The lower half of a drone's front arm closes over its drive and carries a folding leg. From the pivot axis at the arm's top face, x along the beam, z up, mm:

- Upper half: ends at z -4.6; neck at 30° toward +y, beam 10.5 wide centred on y 5; screw bosses at (65.3, -1.6), (65.3, 11.6), (16, 5).
- Body: a seat at z -7.3 under the root, with a 5.6 bore, 2.2 deep. Its sprung tab, 1.8 wide, stands 5.5 from the pivot, at 152.5° open and 269.5° folded; keep it bent 0.3 at both ends.
- Motor: 7 x 20, axis y 5, z -4.6, front face x 66.7; needs air.
- Rotor axis (76, 5): bush 4.5 x 1.8 from z -9.45.
- Leg: 4 wide, pivot along y at (79, 5, -12.6), 1.4 x 8 screw.

Leave a hold for a clip-on guard. Hand load 10 N at the rotor; 200,000 yearly.

Two depths are needed: 7.2 mm at the root, to clear the body's seat by 0.1 mm, and 10.4 mm under the motor and bush. The floor slopes between them from x 22 to 28. The piece is moulded ABS with 0.95 mm walls.

A 5.5 mm journal turns in the body's bore. Two bumps on the root stand about 11° inside the tab's end positions, so that their flanks keep it bent by 0.3 mm and push the arm on toward its stop. Each crest stands at 6.2 mm and bends the tab by 0.7 mm.

The leg swings between two cheeks 4.04 mm apart. One is 1 mm thick with a clear bore; the other is 3 mm and cored 1.1 mm, for the screw to bite. This cross bore needs the mould's only side core.

Half-round ribs seat the motor, two slots let its air out, and crush ribs grip the bush. A notched crescent, 2 mm thick, reaches 12.8 mm beyond the rotor axis for the guard.

The part in build123d (millimetres):

```python
"""Front cover B."""

import functools
import math
from build123d import *

WALL = 1.0
ARM_WALL = 0.95
ARM_SIDE = 1.05
DRAFT, RIB_DRAFT = 1.0, 0.6
GAP, LEAD_IN = 0.1, 0.3
PILOT_D, CLEAR_D, COUNTERBORE_D = 1.1, 1.6, 3.0
BOSS_D, SEAT_D, SEAT_H, FLANGE = 3.2, 4.9, 2.2, 1.2
LEG_SCREW = 8
FRONT_PIVOT, FRONT_Z, FRONT_SWEEP, FRONT_FOLD = (21, 20), 32, 27.5, 117
JOURNAL_D = 5.5
JOURNAL_BORE = 3.4
BOSS_ALONG = 5.2
FRONT_LUG_L = 13
FRONT_TAB_T = 1.6
TAB_OFF = 5.5
TAB_TIP = 1.8
TAB_FLARE = 22
TAB_TAPER = 3.5
TAB_CORNER = 0.4
TAB_PRELOAD, TAB_TRAVEL = 0.3, 0.7  # how far it is bent at either stop, where it is drawn into the bump, and on the crest
BUMP_FLANK, BUMP_R, BUMP_H = 55, 0.4, 1  # above that height the bump slopes into the root, and leads the tab in
ARM_L, ARM_W, ARM_H, ROOT_H = 76, 10.5, 10.4, 7.2
NECK_L, NECK_ANGLE, NECK_BLEND = 10, 30, 7
BEAM_Y = NECK_L * math.sin(math.radians(NECK_ANGLE))
BEND_X = NECK_L * math.cos(math.radians(NECK_ANGLE))
TAPER_X = (22, 28)
ARM_SEAM = -4.6
POD_R = 10.2
CUP_R = 10.8
GUARD_R, GUARD_REACH, GUARD_NOTCH, GUARD_T = 9.4, 13.4, (6.4, 0.7), 2
VENTS, VENT_L, VENT_W = (14, 18, 22), 7.4, 1.3
POD_SCREWS = [(ARM_L - 10.7, BEAM_Y + side * 6.6) for side in (-1, 1)]
POD_WEB_D, POD_WEB_H, POD_WEB_ANGLE = 2.4, 2.2, 45
GUARD_BEAD_R, GUARD_BEAD, GUARD_BEAD_ARC = 7.7, (0.9, 0.4), 70
ROOT_SCREW = (16, BEAM_Y)
ROTOR = (ARM_L, BEAM_Y)
MOTOR_L = 20
MOTOR_NOSE = ARM_L - 9.3
CRADLES, CRADLE_D, CRADLE_T = (ARM_L - 12, ARM_L - 26.5), 7.04, 1.2
BUSH_L = 1.8
BUSH_SEAT = 4.56
BUSH_BOSS = 7
CRUSH_RIBS, CRUSH_RIB_W, CRUSH_BORE = 6, 0.2, 4.44  # ribs in the seat grip the bush and flatten, so that the boss is hardly stretched; the spindle traps it there
LOWER_BUSH_Z = ARM_WALL - ARM_H
LEG_X = ARM_L + 3
LEG_Z = -12.6
LEG_W = 4
CHEEK_R, CHEEK_T, NUT_CHEEK_T = 2.2, 1, 3


def sin(degrees):
    return math.sin(math.radians(degrees))


def cos(degrees):
    return math.cos(math.radians(degrees))


def tan(degrees):
    return math.tan(math.radians(degrees))


def drafted(sketch, z0, z1, angle=DRAFT):
    """The sketch at z0, narrowing by the angle toward z1."""
    face = sketch.face()
    face = face if face.normal_at().Z > 0 else -face
    rise = Vector(0, 0, abs(z1 - z0))
    solid = Solid.extrude_taper(face, rise, angle) if angle else Solid.extrude(face, rise)
    return Pos(0, 0, z0) * (solid if (solid.center().Z > 0) == (z1 > z0) else solid.mirror(Plane.XY))


def post(at, d, z0, z1, angle=RIB_DRAFT):
    """A round post or cored hole, d across at z0 and narrowing toward z1."""
    plane, length = Plane((*at, z0), z_dir=(0, 0, z1 - z0)), abs(z1 - z0)
    return Solid.make_cone(d / 2, d / 2 - length * tan(angle), length, plane) if angle else Solid.make_cylinder(d / 2, length, plane)


def lead_in(at, d, mouth, way, size=LEAD_IN):
    """The chamfer of a bore that runs from its mouth along way in z."""
    return post(at, d + 2 * size, mouth, mouth + way * (size + GAP), 45)


def web(a, b, width, z0, z1):
    """A rib with round ends from a to b, narrowing toward z1."""
    run = Vector(b) - Vector(a)
    return drafted(slot(tuple(Vector(a) + run / 2), run.length + width, width, math.degrees(math.atan2(run.Y, run.X))), z0, z1, RIB_DRAFT)


def rib(xs, ys, z0, z1, angle=RIB_DRAFT, corner=0):
    """A rib or pocket between xs and ys at z0, narrowing toward z1."""
    with BuildSketch() as outline:
        with Locations((sum(xs) / 2, sum(ys) / 2)):
            size = abs(xs[1] - xs[0]), abs(ys[1] - ys[0])
            RectangleRounded(*size, corner) if corner else Rectangle(*size)
    return drafted(outline.sketch, z0, z1, angle)


def slot(at, length, width, angle=0):
    with BuildSketch() as outline:
        with Locations(at):
            SlotOverall(length, width, rotation=angle)
    return outline.sketch


def rod(start, way, d, length):
    return Solid.make_cylinder(d / 2, length, Plane(start, z_dir=way))


class Hinge:
    """The right-hand hinge of one pair of arms; way is 1 for the front pair and -1 for the rear."""

    def __init__(self, pivot, top, sweep, fold, way, lug, tab_t):
        self.pivot, self.top, self.sweep, self.fold, self.way, self.lug, self.tab_t = pivot, top, sweep, fold, way, lug, tab_t
        self.floor = top - ROOT_H - GAP - SEAT_H
        self.seat = self.floor + SEAT_H
        boss_r = BOSS_D / 2 + (top + ARM_SEAM - self.seat) * tan(RIB_DRAFT)
        off = ARM_W / 2 + boss_r + 0.01
        necks = [(sweep + NECK_ANGLE, off), (sweep + NECK_ANGLE - fold, -off)]
        self.screws = [(pivot[0] + BOSS_ALONG * cos(a) - o * sin(a), pivot[1] + way * (BOSS_ALONG * sin(a) + o * cos(a))) for a, o in necks]
        self.tab_knee, self.tab_end = top - ROOT_H + BUMP_H + 0.5, top - ROOT_H - 0.2
        self.lead_angle = 180 + way * 45

    def tab(self, z):
        """The x of the tab's middle, its thickness and its width at that height."""
        rise = z - self.tab_knee
        draft = rise * tan(RIB_DRAFT)
        thick = self.tab_t + draft + max(draft, rise * tan(TAB_TAPER))
        return self.pivot[0] - TAB_OFF + draft - thick / 2, thick, TAB_TIP + 2 * max(draft, rise * tan(TAB_FLARE))


FRONT = Hinge(FRONT_PIVOT, FRONT_Z, FRONT_SWEEP, FRONT_FOLD, 1, lug=FRONT_LUG_L, tab_t=FRONT_TAB_T)


def arm_plan(inset=0):
    """Root drum, neck and beam; the beam ends on the rotor axis."""
    half = ARM_W / 2 - inset
    with BuildSketch() as plan:
        with BuildLine():
            left, right = [[(-s * half * sin(NECK_ANGLE), s * half * cos(NECK_ANGLE)), (BEND_X - s * half * tan(NECK_ANGLE / 2), BEAM_Y + s * half), (ARM_L, BEAM_Y + s * half)] for s in (1, -1)]
            FilletPolyline(*left, radius=NECK_BLEND - inset)
            FilletPolyline(*right, radius=NECK_BLEND + inset)
            Line(left[-1], right[-1])
            ThreePointArc(left[0], (-half * cos(NECK_ANGLE), -half * sin(NECK_ANGLE)), right[0])
        make_face()
    return plan.sketch


def motor_ribs(z0, z1):
    """Two cradles and two end stops for the motor, from the wall at z0 to the seam at z1."""
    ys, axis = (BEAM_Y - ARM_W / 2 + 0.5, BEAM_Y + ARM_W / 2 - 0.5), (1, 0, 0)
    seats = [(x, CRADLE_D) for x in CRADLES] + [(MOTOR_NOSE + CRADLE_T / 2 + 0.02, 4.4), (MOTOR_NOSE - MOTOR_L - CRADLE_T / 2 - 0.05, 5)]
    with BuildPart() as ribs:
        for x, bore in seats:
            add(rib((x - CRADLE_T / 2, x + CRADLE_T / 2), ys, z0, z1))
            add(rod((x - CRADLE_T / 2 - GAP, BEAM_Y, ARM_SEAM), axis, bore, CRADLE_T + 2 * GAP), mode=Mode.SUBTRACT)
    return ribs.part


def bush_seat(z, mouth, way):
    """The room for a bush that stands on z, less its crush ribs; the lead-in runs from the mouth along way."""
    with BuildPart() as seat:
        with BuildSketch(Plane((*ROTOR, z))):
            Circle(BUSH_SEAT / 2)
            with PolarLocations(BUSH_SEAT / 2, CRUSH_RIBS, 30):
                Rectangle(1, CRUSH_RIB_W, mode=Mode.SUBTRACT)
            Circle(CRUSH_BORE / 2)
        extrude(amount=BUSH_L)
    return [seat.part, lead_in(ROTOR, BUSH_SEAT - GAP / 2, mouth, way)]


def pod_webs(z1, grown=0):
    """The webs between the pod and its two screw bosses, from the seam to z1."""
    return [web(at, (ARM_L - POD_R * cos(POD_WEB_ANGLE), BEAM_Y + side * POD_R * sin(POD_WEB_ANGLE)), POD_WEB_D + grown, ARM_SEAM, z1) for side, at in zip((-1, 1), POD_SCREWS)]


@functools.cache
def cover_body(inset=0):
    """The arm below its seam, shallower at the root, or what lies inset inside it."""
    with BuildPart() as body:
        add(drafted(arm_plan(inset), ARM_SEAM, inset - ARM_H))
        with BuildSketch(Plane.XZ):
            shift = inset * 0.25
            Polygon((-10, -15), (TAPER_X[1] + shift, -15), (TAPER_X[1] + shift, inset - ARM_H), (TAPER_X[0] + shift, inset - ROOT_H), (-10, inset - ROOT_H), align=None)
        extrude(amount=20, both=True, mode=Mode.SUBTRACT)
        with BuildPart() as cup:
            add(post(ROTOR, 2 * (CUP_R - 1.05 * inset), ARM_SEAM, inset - ARM_H, 2))
            if not inset:
                fillet(cup.edges().sort_by(Axis.Z)[0], 0.8)
    return body.part


def bump_angles(hinge):
    """Where the two detent bumps stand on the root: open and folded, one of them holds the tab bent by its preload."""
    corner = Vector(TAB_OFF + TAB_CORNER + TAB_PRELOAD, TAB_TIP / 2 - TAB_CORNER)
    flank_off = (TAB_OFF + TAB_TRAVEL - BUMP_R) * cos(BUMP_FLANK) + BUMP_R + TAB_CORNER
    past = math.degrees(math.atan2(corner.Y, corner.X) - math.acos(flank_off / corner.length)) + BUMP_FLANK
    return 180 - hinge.sweep + past, 180 - hinge.sweep + hinge.fold - past


def detent_bump():
    """Along x from the pivot: a ridge with a round crest, which slopes back into the root toward the seam."""
    apex, base = TAB_OFF + TAB_TRAVEL - BUMP_R + BUMP_R / cos(BUMP_FLANK), ARM_W / 2 - 0.7
    half = (apex - base) / tan(BUMP_FLANK)
    with BuildPart() as bump:
        for z, back in ((-ROOT_H, 0), (BUMP_H - ROOT_H, 0), (ARM_SEAM, TAB_OFF + TAB_TRAVEL - ARM_W / 2 + GAP)):
            with BuildSketch(Plane((-back, 0, z))) as section:
                Polygon((base, -half), (apex, 0), (base, half), align=None)
                fillet(section.vertices().sort_by(Axis.X)[-1], BUMP_R)
        loft(ruled=True)
    return bump.part


@functools.cache
def plain_cover(hinge):
    seat_z, floor = ARM_SEAM - FLANGE, ARM_WALL / 2 - ARM_H
    with BuildPart() as guard_seat:  # a notched crescent, on which a propeller guard clips
        with BuildSketch(Plane.XY.offset(ARM_SEAM)):
            with Locations((ARM_L + GUARD_REACH - GUARD_R, BEAM_Y)):
                Circle(GUARD_R)
            with Locations((ARM_L + GUARD_REACH, BEAM_Y)):
                Rectangle(2 * GUARD_R, GUARD_NOTCH[0], mode=Mode.SUBTRACT)
            with Locations((ARM_L + GUARD_REACH - GUARD_R - GUARD_NOTCH[1], BEAM_Y)):
                Circle(GUARD_R)
        extrude(amount=-GUARD_T)
        with BuildSketch(Plane.XY.offset(ARM_SEAM)):
            SlotArc(Edge.make_circle(GUARD_BEAD_R, Plane((ARM_L + GUARD_REACH - GUARD_R, BEAM_Y)), -GUARD_BEAD_ARC / 2, GUARD_BEAD_ARC / 2), GUARD_BEAD[0])
        extrude(amount=GUARD_BEAD[1], dir=(0, 0, 1))
    with BuildPart() as cover:
        add(cover_body())
        add([post(at, SEAT_D - 0.2, ARM_SEAM, seat_z - 1.8) for at in POD_SCREWS])
        add([guard_seat.part, *pod_webs(ARM_SEAM - POD_WEB_H)])
        add([Rot(0, 0, angle) * detent_bump() for angle in bump_angles(hinge)])
        add(post((0, 0), JOURNAL_D, -ROOT_H, -ROOT_H - SEAT_H, 0))
        chamfer(cover.edges().filter_by(GeomType.CIRCLE).filter_by_position(Axis.Z, -ROOT_H - SEAT_H - 0.01, -ROOT_H - SEAT_H + 0.01), 0.3)
        add([cover_body(ARM_WALL), post((0, 0), JOURNAL_BORE, ARM_WALL - ROOT_H, ARM_WALL - ROOT_H - SEAT_H)], mode=Mode.SUBTRACT)
        # Motor seat, bush seat, screw seats and locating lips
        add(motor_ribs(floor, ARM_SEAM))
        add(post(ROTOR, BUSH_BOSS, floor, LOWER_BUSH_Z + BUSH_L - 0.2))
        add(bush_seat(LOWER_BUSH_Z, LOWER_BUSH_Z + BUSH_L - 0.2, -1), mode=Mode.SUBTRACT)
        add(post(ROOT_SCREW, SEAT_D - 0.1, ARM_WALL / 2 - ROOT_H, ARM_SEAM))
        for at in (*POD_SCREWS, ROOT_SCREW):
            add([post(at, COUNTERBORE_D - GAP, seat_z - 1.8, seat_z), post(at, CLEAR_D, seat_z, ARM_SEAM, 0)], mode=Mode.SUBTRACT)
        for side in (-1, 1):
            inner = BEAM_Y + side * (ARM_W / 2 - ARM_SIDE - GAP)
            add(rib((34, 38), (inner + side * 0.6, inner - side * WALL), floor, ARM_SEAM))
            add(rib((34.2, 37.8), (inner, inner - side * ARM_WALL), ARM_SEAM, ARM_SEAM + 1.2, 0))
        # Outlets for the air that the rotor blows past the motor
        add([drafted(slot((ARM_L - x, BEAM_Y), VENT_L, VENT_W, 90), -ARM_H, ARM_WALL - ARM_H, 0) for x in VENTS[::2]], mode=Mode.SUBTRACT)
    return cover.part


@functools.cache
def make_front_cover_b():
    under, near = -ARM_H + GAP, LEG_W / 2 + 0.02
    with BuildPart() as cover:
        add(plain_cover(FRONT))
        # Cheeks of the leg's hinge and the bores for its pivot screw
        for start, thickness in ((BEAM_Y - near, -CHEEK_T), (BEAM_Y + near, NUT_CHEEK_T)):
            with BuildSketch(Plane.XZ.offset(-start)):
                with BuildLine():
                    ThreePointArc((LEG_X - CHEEK_R, LEG_Z), (LEG_X, LEG_Z - CHEEK_R), (LEG_X + CHEEK_R, LEG_Z))
                    Polyline((LEG_X + CHEEK_R, LEG_Z), (LEG_X + CHEEK_R + 0.4, under), (LEG_X - CHEEK_R - 0.4, under), (LEG_X - CHEEK_R, LEG_Z))
                make_face()
            extrude(amount=-thickness)
        add(rod((LEG_X, BEAM_Y, LEG_Z), (0, -1, 0), CLEAR_D - GAP, 5), mode=Mode.SUBTRACT)
        add(rod((LEG_X, BEAM_Y, LEG_Z), (0, 1, 0), PILOT_D, LEG_SCREW), mode=Mode.SUBTRACT)
    return cover.part


result = make_front_cover_b()
```
